- One of four supports that carry a hot vacuum chamber on two plastic runners, and slide along them at assembly.
- Datum: axis of the M5 screw that comes up through the runner, at the runner's top. The runner is 20 mm wide, centred on it. No spanner reaches its nut.
- Chamber: a 4 mm thick steel hoop whose upright edge is 13.5 mm outboard, straight from 91 mm up. It lies 7 to 11 mm ahead of the axis at the front, and on the axis at the rear.
- At the front, an M5 stop screw stands 15 mm ahead of the axis, 8.5 mm proud. It must stop and centre the chamber.
- Insulation leaves room 16.5 mm outboard, 16 mm fore and aft, 124 mm high.
- Load: 260 N down at the rear, with samples and the door's springs.
- Hoop up to 250 °C; little heat should pass down.
- 4,000 a year, for all four corners.

An angle of 2.5 mm stainless 304, laser cut, bent once and passivated with the chamber, reaches from hoop to runner. The steel conducts poorly and the strip is only 30 mm wide: 16 W/mK x 75 mm² x 200 K / 91 mm is at most 2.6 W.

The upright is 118 mm high. The hoop's edge is straight from 91 mm, so 27 mm remain for the weld. The foot turns inward 24 mm, under the chamber, and has a 7 mm hole below a weld nut, which needs no spanner.

The upright stands just outside the runner, so the foot bends. From the runner's edge to the middle of the upright is 4.75 mm: 260 x 4.75 / 31 mm³ = 40 MPa, which is low for this steel.

A half-round notch of 2.75 mm radius in the foot's edge settles round the stop screw, and so centres the chamber as well as stopping it. Both edges are notched, so one shape serves left and right.

The model, in FreeCAD:

```python
"""Leg. Its origin is at the runner's top, on the upright's outer face, 16 mm outboard of the screw's axis; x points inboard."""

import FreeCAD as App
import Part
from FreeCAD import Vector

CLEAR = {3.5: 4, 4: 4.5, 5: 5.5, 6: 6.6, 8: 9, 10: 10.5}
ROOMY = 7
WALL = 2.5
LEG_W = 30
LEG_H = 118
LEG_FOOT = 24
LEG_HOLE = 16


def folded(points, t, width):
    """Bent sheet, centred on the XZ plane: the metal lies left of the line through the points; inside radius t."""
    normal = Vector(0, -1, 0)
    line = [Vector(x, 0, z) for x, z in points]
    left = [normal.cross(b - a).normalize() for a, b in zip(line, line[1:])]
    other = [p + (m + n) * (t / (1 + m.dot(n))) for p, m, n in zip(line, left[:1] + left, left + left[-1:])]
    section = Part.Face(Part.makePolygon(line + other[::-1] + line[:1]))
    section.translate(normal * (-width / 2))
    sheet = section.extrude(normal * width)
    for p, q, m, n in zip(line[1:], other[1:], left, left[1:]):
        outside, inside = (p, q) if m.cross(n).dot(normal) > 0 else (q, p)
        for corner, radius in ((inside, t), (outside, 2 * t)):
            bend = [e for e in sheet.Edges if e.CenterOfMass.isEqual(corner, 1e-4)]
            sheet = sheet.makeFillet(radius, bend)
    return sheet


leg = folded([(0, LEG_H), (0, 0), (LEG_FOOT, 0)], WALL, LEG_W)
holes = [Part.makeCylinder(ROOMY / 2, WALL, Vector(LEG_HOLE, 0, 0))]
for y in (-LEG_W / 2, LEG_W / 2):
    holes.append(Part.makeCylinder(CLEAR[5] / 2, WALL, Vector(LEG_HOLE, y, 0)))  # notches for the stop screw, on either hand
leg = leg.cut(holes)

result = leg
Part.show(result)
```
